- Carries 125 A from a cable core into a socket's sleeve; the plug has four.
- Datum: the shoulder that rests on an insulating carrier; "back" is towards the cable.
- Ahead: a 10 mm round pin reaching 72 mm, through a 10.3 mm hole, which is at least 13 mm wide for the first 6.5 mm from the shoulder.
- Back: the carrier's pocket, 18.5 mm across and 14 mm deep, with a flat 7.7 mm from the axis on the outward side. Then a hood, 20.3 mm across at its narrowest, closed at 44.3 mm except for the core's entry, which is centred 2 mm inward of the axis.
- The hood is open on the outward side from 14 to 43 mm, at least 11 mm wide, so that the core can be fixed from there.
- Core: flexible copper, 16 to 50 mm², up to 12 mm across when stripped; ordinary hand tools only.
- The next pin in the ring is 25 mm away, and the pilot pin, 10 mm across, is 21.3 mm inward; 6.3 mm of creepage to each is needed at the pocket's mouth.
- 80 N along the axis.
- 80,000 a year, outdoors.

Current and clamping settle this pin. Its 78.5 mm² section carries 1.6 A/mm². Free-cutting brass bar of 20 mm is turned, bored, cross-drilled and tapped, then nickel plated against corrosion.

The shank is 18 mm across for the first 15 mm, which leaves 7.0 mm to the next pin in the ring at the pocket's mouth, and slightly more to the pilot pin; the full 20 mm would leave 5.0. Its flat stops the pin from turning.

The 12.2 mm bore is 27 mm deep and lies 2 mm off centre. That leaves 5.9 mm of wall for thread on the screws' side, nearly four turns of M10, and 1.9 mm opposite. Two M10 holes, 12.5 mm apart, fit the hood's opening. The screws nearly fill the bore: run right down, each leaves about 12.6 mm² beneath it, so even a 16 mm² core is clamped.

A 3 mm radius on the tip leads into the sleeve.

The part in CadQuery (millimetres):

```python
"""Phase pin."""

import cadquery as cq

PIN_LENGTH = 69
PHASE_D = 10
BARREL_D, BARREL_L = 20, 44
SHANK_D, SHANK_L, SHANK_FLAT = 18, 15, 7.5  # thinner, for 7 mm of creepage at the mouth of the carrier's pocket
CORE_D, CORE_DEPTH, CORE_OFFSET, CORE_MOUTH = 12.2, 27, 2, 13.4  # for 16 to 50 mm2 (IEC 60309-1 gauge 12), off centre for a long thread
CLAMP_Z = (23, 35.5)
CLAMP_D = 10
PHASE_TIP = 3
EDGE = 0.5
ROOT_FILLET = 0.3
PLATE = 3

diameter = PHASE_D
tip = PHASE_TIP

front, shank, r = -PIN_LENGTH - PLATE, SHANK_D / 2, BARREL_D / 2
pin = (
    cq.Workplane("XZ")
    .moveTo(0, front)
    .lineTo(diameter / 2 - tip, front)
    .tangentArcPoint((diameter / 2, front + tip), relative=False)
    .lineTo(diameter / 2, -ROOT_FILLET)
    .tangentArcPoint((diameter / 2 + ROOT_FILLET, 0), relative=False)
    .lineTo(shank - EDGE, 0)
    .lineTo(shank, EDGE)
    .lineTo(shank, SHANK_L)
    .lineTo(r, SHANK_L + r - shank)
    .lineTo(r, BARREL_L - EDGE)
    .lineTo(r - EDGE, BARREL_L)
    .lineTo(0, BARREL_L)
    .close()
    .revolve(360, (0, 0, 0), (0, 1, 0))
)
pin = pin.cut(
    cq.Workplane("XY", origin=(SHANK_FLAT, 0, 0)).box(r, BARREL_D, SHANK_L, centered=(False, True, False))
)
pin = (
    pin.faces(">Z")
    .workplane(origin=(-CORE_OFFSET, 0, BARREL_L))
    .cskHole(CORE_D, CORE_MOUTH, 90, depth=CORE_DEPTH)
)
pin = pin.cut(
    cq.Workplane("YZ")
    .workplane(offset=-CORE_OFFSET)
    .pushPoints([(0, z) for z in CLAMP_Z])
    .circle(CLAMP_D / 2)
    .extrude(BARREL_D)
)

result = pin
```
